- Closes a servo's gear room and mounts the servo. Heights from the servo's base, x from the case's middle.
- Rim at 24.5, outline 40.5 x 20.5. The deck's lip, 37.8 x 17.8, rises 0.6 inside it. Round the lip lies the deck's rubber cord, 0.8 thick and 0.18 proud, for the rim to squeeze.
- Frame: opening 41 x 21, face at 27, rubber mounts of 4.5 on 48 x 10.
- x 10: bearing 6 x 10 x 2.5 from 32.8, up to 470 N (stalled, rod 7.5 from the axis); shaft 5.99, to be sealed by a 6 x 1 O-ring; arm's hub from 39.5.
- Gears inside: x 10, 17.25 across to 30.1; x -0.75, 14.6 across to 32.6; x -9.75, 9.8 across to 29.7.
- Bushes 4.03 x 2 from 32.85 at x -0.75 (180 N) and -9.75.
- A 2 mm pin on the output wheel, radius 5.7, top at 32.4, must be stopped 93 degrees either side of +x.
- Screws: 2 mm from below at (±17.5, ±7.5), tips at 30.7; 1.6 mm from above at (2.9, ±8), with a sealing coat under the head.
- Label 9.9 x 15.6. Spray, mud. 50,000 yearly.

Ears, bearing seat, bush seats and stops must hold their places to one another, so they belong in one moulding. Glass-filled nylon takes the bearing's 470 / (10 x 2.5) = 19 MPa.

The walls are 1.3 mm and the roof 1.2 mm, stepped to follow the gears: a hump over the train, a lower shoulder round it. The bearing is pressed against a shoulder. Above it a 7.6 mm gland squeezes the O-ring by a fifth, with a cone at its mouth to lead it on. The boss ends at 37.1, well under the arm.

Corner posts of 1.7 mm radius take the last 6.2 mm of the case screws and still clear the output wheel by about 0.2 mm. Two lugs hang from the roof to catch the stop pin. The ears are 2.5 mm thick, slotted to their tips and braced by a gusset each. The parting runs along the rim and steps up to the ears' undersides, so no slides are needed. The lower half of the mould forms the end walls under the ears, so these narrow by 0.6 degrees towards the rim. Leaning inward going up, like the other walls, they would catch in it by 0.026 mm over their 2.5 mm. The rim stands 0.06 mm in at each end for this, and its wall is 1.24 mm there.

CAD program (CadQuery, mm):

```python
"""Top cover."""

import math
import cadquery as cq

LENGTH, WIDTH, HEIGHT, CORNER_R = 40.5, 20.5, 36.5, 0.9
CASE_Z = 6
COVER_Z = 24.5
FINE_DRAFT = 0.6
ROOT_R = 0.4  # fillet inside the hump, where its walls meet the roof
WALL = 1.3
LEAD_IN = 0.3
SEAT_GRIP = 0.01  # the bearing is a light press in nylon, against a shoulder
SCREW_X, SCREW_Y = 17.5, 7.5  # far enough out for the cover's screw posts to clear the output wheel
SCREW_L = 29
SCREW_PILOT = 1.6
POST_R = 1.7
CORNERS = [(i * SCREW_X, j * SCREW_Y) for i in (-1, 1) for j in (-1, 1)]
PINION_2, WHEEL_3 = (0.4, 10), (0.4, 35)  # module, teeth
PINION_3, WHEEL_4 = (0.5, 10), (0.5, 33)
OUT_X = 10
MID_X = OUT_X - PINION_3[0] * (PINION_3[1] + WHEEL_4[1]) / 2
MOTOR_X = MID_X - PINION_2[0] * (PINION_2[1] + WHEEL_3[1]) / 2
WHEEL_3_Z = 30.4
BUSH_L = 2
BUSH_SEAT = 4
BUSH_BOSS_D = 6.4
UPPER_BUSH_Z = 32.85
EDGE = 0.15
UPPER_BEARING = (6, 10, 2.5)
UPPER_BEARING_Z = 32.8
TRAVEL, OVERTRAVEL = 90, 3  # degrees each way, and on to the stops
STOP_R = 5.7
STOP_D = 2
STOP_LUG_W = 3.4
SHAFT_GLAND_D = 7.6
SHAFT_GLAND_H = 1.25
SHAFT_HOLE = 6.3
GLAND_MOUTH_D, GLAND_MOUTH_H = 8.1, 0.55  # the cone that leads the cover over the shaft's O-ring
SHOULDER_Z, NOSE_Z, NOSE_X, NOSE_BULGE = 33.3, 31.6, -9, 0.35
TAIL_X, TAIL_Z, TAIL_BLEND = 18.6, 31.2, 2
COVER_R, CORNER_BEVEL = 0.4, 1  # the corners are rounded above the ears, and bevelled under them
RIM_STEP = 0.06  # the rim stands in at each end, for the draft of the end walls under the ears
HUMP_Z, HUMP_W, HUMP_R, HUMP_BLEND, HUMP_EDGE = 35.5, 18.6, 9.7, 8, 0.3
SLOPE_FOOT_X, SLOPE_TOP_X, SLOPE_BLEND = -19.9, -15.4, 2.5
PANEL_X, PANEL_W, PANEL_R, PANEL_DEPTH = (-19.3, -16.1), 15.8, 0.5, 0.35
FRAME_X, FRAME_L, FRAME_W, FRAME_RIM, FRAME_DEPTH = -7.6, 11.4, 17.2, 0.55, 0.4
PAD_D, PAD_H = 5, 0.3
BOSS_D, CAP_D, CAP_Z = 12.8, 11.2, 37.1
RIB_COUNT, RIB_W, RIB_END_R, RIB_H = 6, 0.9, 8.5, (0.9, 0.3)
EAR_SPAN, EAR_Z, EAR_T, EAR_TIP_W, EAR_R = 54, 27, 2.5, 19.4, 2
MOUNT_X, MOUNT_Y, MOUNT_D, MOUNT_SLOT = 48, 10, 4.5, 2.6
GUSSET_W, GUSSET_END_X, GUSSET_H = 1.1, 24.9, (1.5, 0.5)
TIE_X, TIE_Y, TIE_SEAT_Z, TIE_BOSS_D, TIE_NOTCH, TIE_NOTCH_Y = 2.9, 8, 35.2, 3.2, 3.8, 8.8
TIE_HOLE = 1.8
TIES = [(TIE_X, j * TIE_Y) for j in (-1, 1)]
ROOF, TIP_ROOM = 1.2, 0.6  # roof thickness, and room past a screw's tip
RECESS_H = 1.7
ON_FLOOR = (True, True, False)


def level(z):
    return cq.Workplane("XY", origin=(0, 0, z))


def section(points, width):
    """A closed outline in the XZ plane, extruded to a width centred on that plane."""
    return cq.Workplane("XZ", origin=(0, width / 2, 0)).polyline(points).close().extrude(width)


def rounded(length, width, radius):
    return cq.Sketch().rect(length, width).vertices().fillet(radius)


def discs(z, d, places, height):
    return level(z).pushPoints(places).circle(d / 2).extrude(height)


def seats(z, d, depth, places, lead_in=EDGE):
    """Blind holes that run up from a chamfered mouth at height z."""
    mouths = level(z).pushPoints(places).circle(d / 2 + lead_in).extrude(lead_in / math.tan(math.radians(30)), taper=30)
    return discs(z, d, places, depth).union(mouths)


def corner_block(z, radius, height):
    """A square that fills a corner and is rounded about the case screw; it widens upward."""
    size, growth = 2 * (radius + 2), height * math.tan(math.radians(FINE_DRAFT))
    foot = rounded(size, size, radius)
    top = rounded(size + 2 * growth, size + 2 * growth, radius + growth)
    return level(z).placeSketch(foot, top.moved(cq.Location((0, 0, height)))).loft(ruled=True)


def rib(start, end, z, heights, width):
    """A rib along +x that stands on z, with a falling back and a round end."""
    body = section([(start, z), (end, z), (end, z + heights[1]), (start, z + heights[0])], width)
    return body.edges("|Z").edges(">X").fillet(0.45 * width)


def both_ends(body):
    return body.union(body.rotate((0, 0, 0), (0, 0, 1), 180))


def cover_form(inset, drop):
    """Walls, shoulder and hump of the top cover: its outside, or the room in it."""
    nose, tail, shoulder = -LENGTH / 2 + inset, LENGTH / 2 - inset, SHOULDER_Z - drop

    # Hump: a straight part blended into a round end about the output shaft
    half_w, end_r = HUMP_W / 2 - inset, HUMP_R - inset
    reach = math.sqrt((end_r + HUMP_BLEND) ** 2 - (half_w + HUMP_BLEND) ** 2)
    share = end_r / (end_r + HUMP_BLEND)
    blend_x, round_x, round_y = OUT_X - reach, OUT_X - share * reach, share * (half_w + HUMP_BLEND)
    hump = (
        level(EAR_Z)
        .moveTo(-LENGTH / 2, -half_w)
        .lineTo(blend_x, -half_w)
        .tangentArcPoint((round_x, -round_y), relative=False)
        .threePointArc((OUT_X + end_r, 0), (round_x, round_y))
        .tangentArcPoint((blend_x, half_w), relative=False)
        .lineTo(-LENGTH / 2, half_w)
        .close()
        .extrude(HUMP_Z - drop - EAR_Z, taper=FINE_DRAFT)
    )
    foot, top = SLOPE_FOOT_X + 1.1 * inset, SLOPE_TOP_X + 0.4 * inset
    side = section(
        [(foot, EAR_Z), (LENGTH, EAR_Z), (LENGTH, HUMP_Z - drop), (top, HUMP_Z - drop), (foot, NOSE_Z - 0.5 * drop)],
        2 * WIDTH,
    )
    side = side.edges(cq.selectors.NearestToPointSelector((top, 0, HUMP_Z - drop))).fillet(SLOPE_BLEND - drop)
    hump = hump.intersect(side)
    hump = (
        hump.edges()
        .filter(lambda e: e.Center().z > NOSE_Z + 1 - drop and e.BoundingBox().zmin > NOSE_Z - 0.1 - drop)
        .fillet(ROOT_R if inset else HUMP_EDGE)
    )

    # Walls and shoulder
    form = (
        level(COVER_Z)
        .placeSketch(rounded(LENGTH - 2 * inset, WIDTH - 2 * inset, 0.5 if inset else COVER_R))
        .extrude(HEIGHT - COVER_Z, taper=FINE_DRAFT)
    )
    nose_z = NOSE_Z - drop
    run, rise = NOSE_X - nose, shoulder - nose_z
    chord = math.hypot(run, rise)
    bulge = ((nose + NOSE_X) / 2 - NOSE_BULGE * rise / chord, (nose_z + shoulder) / 2 + NOSE_BULGE * run / chord)
    flank = (
        cq.Workplane("XZ", origin=(0, WIDTH, 0))
        .moveTo(NOSE_X, shoulder)
        .lineTo(TAIL_X - inset / 2, shoulder)
        .lineTo(tail, TAIL_Z - drop / 3)
        .lineTo(tail, CASE_Z)
        .lineTo(nose, CASE_Z)
        .lineTo(nose, nose_z)
        .threePointArc(bulge, (NOSE_X, shoulder))
        .close()
        .extrude(2 * WIDTH)
    )
    flank = flank.edges(cq.selectors.NearestToPointSelector((TAIL_X - inset / 2, 0, shoulder))).fillet(TAIL_BLEND - drop)
    return form.intersect(flank).union(hump)


def cover_room():
    """The gear room, less the posts, bosses and stops that hang in it"""
    stop = TRAVEL + OVERTRAVEL + math.degrees(math.asin(STOP_D / 2 / STOP_R))
    room = cover_form(WALL, ROOF)
    block = corner_block(COVER_Z, POST_R, HUMP_Z - COVER_Z)
    for x, y in CORNERS:
        room = room.cut(block.translate((x + math.copysign(2, x), y + math.copysign(2, y), 0)))
    room = room.cut(discs(UPPER_BEARING_Z, BOSS_D, [(OUT_X, 0)], HEIGHT - UPPER_BEARING_Z))
    room = room.cut(discs(UPPER_BEARING_Z, TIE_NOTCH, TIES, HEIGHT - UPPER_BEARING_Z))
    room = room.cut(discs(UPPER_BUSH_Z + EDGE, BUSH_BOSS_D, [(MID_X, 0), (MOTOR_X, 0)], BUSH_L))
    lug_l, lug_h = WIDTH / 2 - UPPER_BEARING[1] / 2, HUMP_Z - WHEEL_3_Z
    growth = lug_h * math.tan(math.radians(FINE_DRAFT))
    lug = (
        cq.Workplane("XY")
        .rect(lug_l, STOP_LUG_W)
        .workplane(offset=lug_h)
        .rect(lug_l + 2 * growth, STOP_LUG_W + 2 * growth)
        .loft(ruled=True)
        .translate((UPPER_BEARING[1] / 2 + 0.2 + lug_l / 2, STOP_LUG_W / 2, 0))
        .rotate((0, 0, 0), (0, 0, 1), stop)
        .translate((OUT_X, 0, WHEEL_3_Z + 0.1))
    )
    return room.cut(lug).cut(lug.mirror("XZ"))


def make_ears():
    root_x = LENGTH / 2 - WALL / 2
    ear = (
        level(EAR_Z)
        .polyline([(root_x, -WIDTH / 2), (EAR_SPAN / 2, -EAR_TIP_W / 2), (EAR_SPAN / 2, EAR_TIP_W / 2), (root_x, WIDTH / 2)])
        .close()
        .extrude(EAR_T)
    )
    ear = ear.edges("|Z").edges(">X").fillet(EAR_R)
    ear = ear.cut(discs(EAR_Z, MOUNT_D, [(MOUNT_X / 2, j * MOUNT_Y / 2) for j in (-1, 1)], EAR_T))
    ear = ear.cut(
        level(EAR_Z)
        .pushPoints([(EAR_SPAN / 2, j * MOUNT_Y / 2) for j in (-1, 1)])
        .rect(EAR_SPAN - MOUNT_X, MOUNT_SLOT)
        .extrude(EAR_T)
    )
    ear = (
        ear.edges("|Z")
        .filter(lambda e: e.Center().x > EAR_SPAN / 2 - 0.01 and abs(e.Center().y) < (MOUNT_Y + MOUNT_SLOT) / 2 + 0.01)
        .fillet(0.3)
    )
    drafted = level(COVER_Z).rect(2 * EAR_SPAN, WIDTH).extrude(HEIGHT - COVER_Z, taper=FINE_DRAFT)
    return both_ends(ear.intersect(drafted))


def make_top_cover():
    ear_top, root_x = EAR_Z + EAR_T, LENGTH / 2 - WALL / 2
    slope = (HUMP_Z - NOSE_Z) / (SLOPE_TOP_X - SLOPE_FOOT_X)

    sunk = [(x, NOSE_Z + (x - SLOPE_FOOT_X) * slope - PANEL_DEPTH) for x in PANEL_X]
    panel = section(sunk + [(PANEL_X[1], HEIGHT), (PANEL_X[0], HEIGHT)], PANEL_W).edges("|Z").fillet(PANEL_R)

    # cut from an end wall, so that it narrows towards the rim and leaves the lower mould half
    rim_x = LENGTH / 2 - RIM_STEP
    wall_top_x = rim_x + (EAR_Z - COVER_Z) * math.tan(math.radians(FINE_DRAFT))
    under_ear = section([(rim_x, COVER_Z), (EAR_SPAN / 2, COVER_Z), (EAR_SPAN / 2, EAR_Z), (wall_top_x, EAR_Z)], 2 * WIDTH)

    cover = cover_form(0, 0)
    cover = cover.cut(level(COVER_Z).rarray(LENGTH, WIDTH, 2, 2).polygon(4, 2 * CORNER_BEVEL).extrude(EAR_Z - COVER_Z))
    cover = cover.cut(both_ends(under_ear))

    # Ears, flush with the side walls, and their gussets
    cover = cover.union(make_ears())
    cover = cover.union(both_ends(rib(root_x, GUSSET_END_X, ear_top, GUSSET_H, GUSSET_W)))

    # Sunk panel in the slope, label frame, and the pad over the bush at MID_X
    cover = cover.cut(panel)
    cover = cover.union(
        cq.Workplane("XY", origin=(FRAME_X, 0, HUMP_Z)).box(FRAME_L, FRAME_W, HEIGHT - HUMP_Z, centered=ON_FLOOR)
    )
    cover = cover.cut(
        cq.Workplane("XY", origin=(FRAME_X, 0, HEIGHT - FRAME_DEPTH))
        .placeSketch(rounded(FRAME_L - 2 * FRAME_RIM, FRAME_W - 2 * FRAME_RIM, 0.5))
        .extrude(FRAME_DEPTH)
    )
    cover = cover.union(discs(HUMP_Z, PAD_D, [(MID_X, 0)], PAD_H))

    # Stepped output boss with its ribs
    cover = cover.union(discs(HUMP_Z, BOSS_D, [(OUT_X, 0)], HEIGHT - HUMP_Z))
    cover = cover.union(discs(HEIGHT, CAP_D, [(OUT_X, 0)], CAP_Z - HEIGHT))
    boss_rib = rib(CAP_D / 2, RIB_END_R, HUMP_Z, RIB_H, RIB_W)
    for k in range(RIB_COUNT):
        if k != RIB_COUNT // 2:
            cover = cover.union(boss_rib.rotate((0, 0, 0), (0, 0, 1), k * 360 / RIB_COUNT).translate((OUT_X, 0, 0)))

    # Notches and seats for the two tie screws
    cover = cover.cut(
        level(SHOULDER_Z)
        .pushPoints([(x, math.copysign(TIE_NOTCH_Y + 1, y)) for x, y in TIES])
        .rect(TIE_NOTCH, 2)
        .extrude(HEIGHT - SHOULDER_Z)
    )
    cover = cover.union(discs(SHOULDER_Z, TIE_BOSS_D, TIES, TIE_SEAT_Z - SHOULDER_Z))
    cover = cover.cut(discs(TIE_SEAT_Z, TIE_NOTCH - 0.2, TIES, 1))

    # Inside: gear room, bearing seat, seal gland, bush seats and screw holes
    cover = cover.cut(cover_room())
    cover = cover.cut(seats(UPPER_BEARING_Z, UPPER_BEARING[1] - SEAT_GRIP, UPPER_BEARING[2], [(OUT_X, 0)]))
    shoulder, top = UPPER_BEARING[1] / 2 - 0.6, UPPER_BEARING_Z + UPPER_BEARING[2]
    bore = (
        cq.Workplane("XZ", origin=(OUT_X, 0, 0))
        .polyline([
            (0, top), (shoulder, top), (shoulder, top + 0.1), (GLAND_MOUTH_D / 2, top + 0.1),
            (SHAFT_GLAND_D / 2, top + GLAND_MOUTH_H), (SHAFT_GLAND_D / 2, top + SHAFT_GLAND_H),
            (SHAFT_HOLE / 2, top + SHAFT_GLAND_H), (SHAFT_HOLE / 2, CAP_Z), (0, CAP_Z),
        ])
        .close()
        .revolve(360, (0, 0, 0), (0, 1, 0))
    )
    cover = cover.cut(bore)
    cover = cover.cut(seats(UPPER_BUSH_Z + EDGE, BUSH_SEAT, BUSH_L - EDGE, [(MID_X, 0), (MOTOR_X, 0)]))
    cover = cover.cut(discs(WHEEL_3_Z, TIE_HOLE, TIES, TIE_SEAT_Z - WHEEL_3_Z))
    return cover.cut(seats(COVER_Z, SCREW_PILOT, RECESS_H + SCREW_L + TIP_ROOM - COVER_Z, CORNERS, LEAD_IN))


result = make_top_cover()
```
